Below the burrs of a hand mill we need one piece that steadies the spindle's lower end, lets the grounds out and anchors the mill's two clamping rods.

Zero is the underside of the fixed ring burr, up is positive. The ring's face is 37 mm across, with a 25 mm ground bore going up to +5.5. M3 screws go up past the ring at 15.75 mm radius, two opposite. The M3 rods hang at 17.5 mm radius, 20° round from the screws, and pull down with 200 N each.

The turning cone is 21 mm across. At burr contact its base is at +5.5, and it must be able to drop 3.2 mm or more before it is stopped here. Its base has a 10 mm pad, 0.5 mm proud. The spindle's end is 5.94 mm, reaches −5.5 at contact and takes 36 N sideways in a jam. A tube, 25 mm outside and 24 mm inside, hangs below to guide the grounds.

Grains reach 1.65 mm. Food contact. 1,000 a year.

I turn a disc, 41 mm by 4.5 mm, from C260 brass, which has no lead added. The bearing and the locating diameter are cut in one chucking, so the spindle stays centred in the ring.

The locating diameter is 24.97 mm in the ring's 25 mm bore and stands 1.5 mm high. An unbroken rim there would choke the outlet, so four gaps are milled through it and leave four lugs. The way past the cone's rim is then (25 − 21) / 2 = 2 mm, enough for the 1.65 mm grains.

Two windows inside a 22 mm circle drop the grounds into the tube. Two 3 mm spokes carry the hub between them. The hub's top is also at +1.5, so the cone lands after 5.5 − 0.5 − 1.5 = 3.5 mm.

The 6 mm bore is 8 mm long. Below, a 23.8 mm spigot takes the tube, which is soldered on. The screws pass through 3.4 mm holes, and the rods screw into M3 threads in the disc.

The part in CadQuery (millimetres):

```python
"""Strap. The lower bearing. Four lugs centre it in the ring burr, and a spigot carries the chute.

Z = 0 here is the disc's underside, 4.5 mm below the underside of the ring burr; up is positive.
"""

from math import cos, radians, sin
import cadquery as cq

RELIEF_D = 25
CONE_PAD_D = 10
STRAP_D, STRAP_T, SPOKE_W, WINDOW_D, REGISTER_H = 41, 4.5, 3, 22, 1.5
OUTLETS, OUTLET_W, OUTLET_ANGLE = 4, 4, 40  # gaps in the register let the coarsest grounds past the cone's rim
CHUTE_D = 25
CHUTE_WALL = 0.5
CHUTE_LAP = 2
SCREW_R = 15.75
SCREW_ANGLE = 20
TIE_R = 17.5
M3 = 3
M3_CLEAR = 3.4
EDGE_BREAK = 0.4
SOLDER_GAP = 0.2  # on the diameter
END_D = 6
REGISTER_PLAY = 0.03  # of the strap in the ring


def polar(r, angle):
    return r * cos(radians(angle)), r * sin(radians(angle))


def strap_windows():
    spoke = cq.Workplane("XY").box(2 * WINDOW_D, SPOKE_W, 6 * STRAP_T)
    return (
        cq.Workplane("XY")
        .circle(WINDOW_D / 2)
        .circle(CONE_PAD_D / 2)
        .extrude(2 * STRAP_T, both=True)
        .cut(spoke)
        .edges("|Z")
        .fillet(2.2)
    )


def outlet():
    """One gap in the strap's register."""
    r, middle = (WINDOW_D + RELIEF_D) / 4, 180 / OUTLETS
    inner, outer = r - OUTLET_W / 2, r + OUTLET_W / 2
    start, end = middle - OUTLET_ANGLE / 2, middle + OUTLET_ANGLE / 2
    return (
        cq.Workplane("XY", origin=(0, 0, STRAP_T))
        .moveTo(*polar(outer, start))
        .threePointArc(polar(outer, middle), polar(outer, end))
        .tangentArcPoint(polar(inner, end), relative=False)
        .threePointArc(polar(inner, middle), polar(inner, start))
        .tangentArcPoint(polar(outer, start), relative=False)
        .close()
        .extrude(REGISTER_H)
    )


register, lap = (RELIEF_D - REGISTER_PLAY) / 2, (CHUTE_D - SOLDER_GAP) / 2 - CHUTE_WALL
top = STRAP_T + REGISTER_H
strap = (
    cq.Workplane("XZ")
    .polyline([
        (END_D / 2, -CHUTE_LAP), (lap, -CHUTE_LAP), (lap, 0), (STRAP_D / 2, 0), (STRAP_D / 2, STRAP_T), (register, STRAP_T),
        (register, top - EDGE_BREAK / 2), (register - EDGE_BREAK / 2, top), (END_D / 2, top),
    ])
    .close()
    .revolve(360, (0, 0, 0), (0, 1, 0))
    .cut(strap_windows())
)
for i in range(OUTLETS):
    strap = strap.cut(outlet().rotate((0, 0, 0), (0, 0, 1), i * 360 / OUTLETS))
for r, angle, d in ((SCREW_R, SCREW_ANGLE, M3_CLEAR), (TIE_R, 0, M3)):
    strap = (
        strap.copyWorkplane(cq.Workplane("XY", origin=(0, 0, STRAP_T)))
        .polarArray(r, angle, 360, 2)
        .hole(d)
    )

result = strap
```
